A 10-inch touchscreen module is held up against the underside of its bezel by two of these, one near each end. The module weighs 480 g, is 143 mm deep along its slope and leans at 27 degrees. Its stiff, flat back has two M3 threads for each bracket, 100 mm apart up the slope.

Take the point midway between those threads as datum. The bezel offers two bosses, 8 mm across, with M3 threads and level mouths that face down. One is 77.2 mm forward and 35.8 mm below the datum, the other 72.8 mm rearward and 33.5 mm above. A cross strip of the case stands 8 mm ahead of the lower boss's axis. A foam gasket in front of the screen has to stay squeezed.

A palm presses the middle of the screen with 100 N. With half as much again in hand, each bracket takes 75 N. Dry interior, 5 to 40 °C; 600 a year.

The module's back slopes but the bosses are level, so the bracket is a sloping strip with a level ear at each end. Both bends are 27 degrees. The upper face lies flat on the module and on both boss mouths, so tightening the screws sets the screen's height and squeezes the gasket.

I chose DC01 steel, 2 mm thick and 14 mm wide, laser cut, bent on the brake and zinc plated. The inside radius is 2 mm, one thickness. All four holes are 3.4 mm for M3 screws, and the ears run 5 mm past their holes, which leaves 3 mm to the cross strip.

The stiff module spreads the palm's push to its ends, so half of 75 N reaches each ear. The lower boss is 13.5 mm from the module's edge. In a 1.5 mm sheet that would give 37.5 × 13.5 / 3.98 = 127 MPa across the ear's hole from the palm alone, under the steel's 140 MPa yield. But the squeezed gasket pushes the same way, and 4 N more on each ear would use up what is left. Even a soft foam, squeezed from 2 to 1.4 mm over the 45 cm² that the bezel covers, gives about 60 N in all, or 15 N an ear: 52.5 × 13.5 / 3.98 = 178 MPa, which is 38 MPa too much. So the sheet is 2 mm thick: 52.5 × 13.5 / 7.07 = 100 MPa, with room for a gasket that pushes with up to 140 N. The strip alone would not carry a load in mid-span; it relies on the module's back.

The part in build123d (millimetres):

```python
"""Display bracket, where it sits in the case: y runs rearward from the case's front face, z up from the bench.

The brief's datum, midway between the module's threads, is at y = 98.2, z = 193.3.
"""

from build123d import *

STEEL_T = 2  # 1.5 would yield at the lower ear's hole, under palm and gasket
STEEL_R = 2
M3_CLEAR = 3.4
SIDES = (-1, 1)
BEZEL_T = 2.5
BEZEL_SLOPE = 27
SCREEN = Plane((0, 91, 207.5)).rotated((BEZEL_SLOPE, 0, 0))  # middle of the window, on the bezel's face
DISPLAY_T = 12
DISPLAY_HOLES = (200, 100)
GASKET_SQUEEZED = 1.4
BRACKET_W, BRACKET_BENDS, BRACKET_EAR, BRACKET_END = 14, (28, 164), 7, 5
DISPLAY_BACK = SCREEN.offset(-BEZEL_T - GASKET_SQUEEZED - DISPLAY_T)


def level(plane, y):
    """Height of a sloping plane at y."""
    return plane.origin.Z + (y - plane.origin.Y) * plane.y_dir.Z / plane.y_dir.Y


def strip(points, thickness, radii):
    """Section of a bent sheet that lies to the left of a line with rounded corners."""
    with BuildSketch() as section:
        with BuildLine():
            FilletPolyline(*points, radius=radii)
            offset(amount=thickness, side=Side.LEFT)
        make_face()
    return section.sketch


BRACKET_BOSSES = [(side * DISPLAY_HOLES[0] / 2, y + way * BRACKET_EAR, level(DISPLAY_BACK, y)) for side in SIDES for y, way in zip(BRACKET_BENDS, SIDES)]

bends = [(y, level(DISPLAY_BACK, y)) for y in BRACKET_BENDS]
ends = [(y + way * (BRACKET_EAR + BRACKET_END), z) for (y, z), way in zip(bends, SIDES)]
with BuildPart() as bracket:
    with BuildSketch(Plane.YZ):
        add(strip([ends[1], bends[1], bends[0], ends[0]], STEEL_T, [STEEL_R + STEEL_T, STEEL_R]))
    extrude(amount=BRACKET_W / 2, both=True)
    with Locations(*[(0, y, z) for x, y, z in BRACKET_BOSSES[:2]]):
        Hole(M3_CLEAR / 2, STEEL_T)
    with Locations(DISPLAY_BACK), GridLocations(0, DISPLAY_HOLES[1], 1, 2):
        Hole(M3_CLEAR / 2, STEEL_T)

result = bracket.part
```
